An air cylinder is held together, and onto the clamp that it drives, by four long screws.
- Each passes through a stack 138.5 mm high: end cap, barrel, head and spacer plate. The holes are 8.5 mm, on a 46.8 mm square.
- It ends in a steel foot tapped 5/16-24, about 9 mm thick at the hole.
- The barrel between the caps is 56 mm outside and must not be touched.
- Air at 6 bar pulls with 1.2 kN in all, thousands of times a day. The joints must never open.
- Tightening is to 10 N m from the cap's end, with a 1/2 inch socket.
- Quantity: 12,000 a year.

Tightened to 10 N m, each bolt pulls with about 10 / (0.2 × 0.00794) = 6.3 kN. Its share of the air load is 0.3 kN, so the stack stays closed and the bolt hardly feels the pulses.

The length under the head is 147 mm, which reaches 8.5 mm into the foot and ends about level with its sloping top. The shank is left at 7.25 mm, the diameter from which the thread is rolled. At 41 mm² it carries 153 MPa, stretches more evenly than a full-size shank and clears the barrel by 1.5 mm.

For 12,000 a year the bolt is headed cold from 23MnB4 wire, trimmed to a 12.7 mm hexagon, thread rolled and hardened to grade 8.2. Turning it from hexagon bar would waste most of the steel. A 0.4 mm radius under the head eases the stress there, and blackening gives light protection.

A tip left square at the full 7.94 mm would start badly in a tapped hole that nobody sees at the bottom of the stack. So the tip has a 0.8 mm chamfer at 45°, down to 6.3 mm and so below the thread's 6.6 mm root, with the blank pointed to suit before rolling. That leaves 7.7 mm of full thread in the foot, which is ample for 6.3 kN.

The model, in OpenSCAD:

```openscad
// Tie bolt.

$fn = 96;

BOLT_D = 7.94;
HEX_AF = 12.7;
BOLT_HEAD_H = 5.2;
BOLT_THREAD_L = 22;
THREAD_BLANK_D = 7.25;  // a rolled 5/16-24 thread rises from this diameter, which the tie bolts have all along
UNDER_HEAD_R = 0.4;
TIE_BOLT_L = 147;
TIP_CHAMFER = 0.8;  // to below the thread's root, so that the tip starts in a hole out of sight
HEX_CHAMFER = 0.7;
eps = 0.01;

// A section of (radius, z) points, revolved about z.
module turned(points) {
    rotate_extrude()
        polygon(points);
}

// A 1/2 inch hexagon on z = 0 with its upper corners turned off.
module hexagon(height) {
    flat = HEX_AF / 2;
    corner = HEX_AF / sqrt(3) + 0.1;
    intersection() {
        cylinder(r = HEX_AF / sqrt(3), h = height, $fn = 6);
        turned([
            [0, -eps], [corner, -eps], [corner, height - HEX_CHAMFER],
            [flat - 0.1, height], [0, height]
        ]);
    }
}

// The shank with its fillet under the head, and the thread with its chamfered tip.
module shank() {
    shank_r = THREAD_BLANK_D / 2;
    length = TIE_BOLT_L;
    r = BOLT_D / 2;
    end = BOLT_THREAD_L - length;
    turned(concat(
        [[0, eps], [shank_r + UNDER_HEAD_R, eps]],
        [for (a = [90 : 7.5 : 180])
            [shank_r + UNDER_HEAD_R * (1 + cos(a)), UNDER_HEAD_R * (sin(a) - 1)]],
        [
            [shank_r, end], [r, end],
            [r, TIP_CHAMFER - length], [r - TIP_CHAMFER, -length], [0, -length]
        ]
    ));
}

union() {
    hexagon(BOLT_HEAD_H);
    shank();
}
```
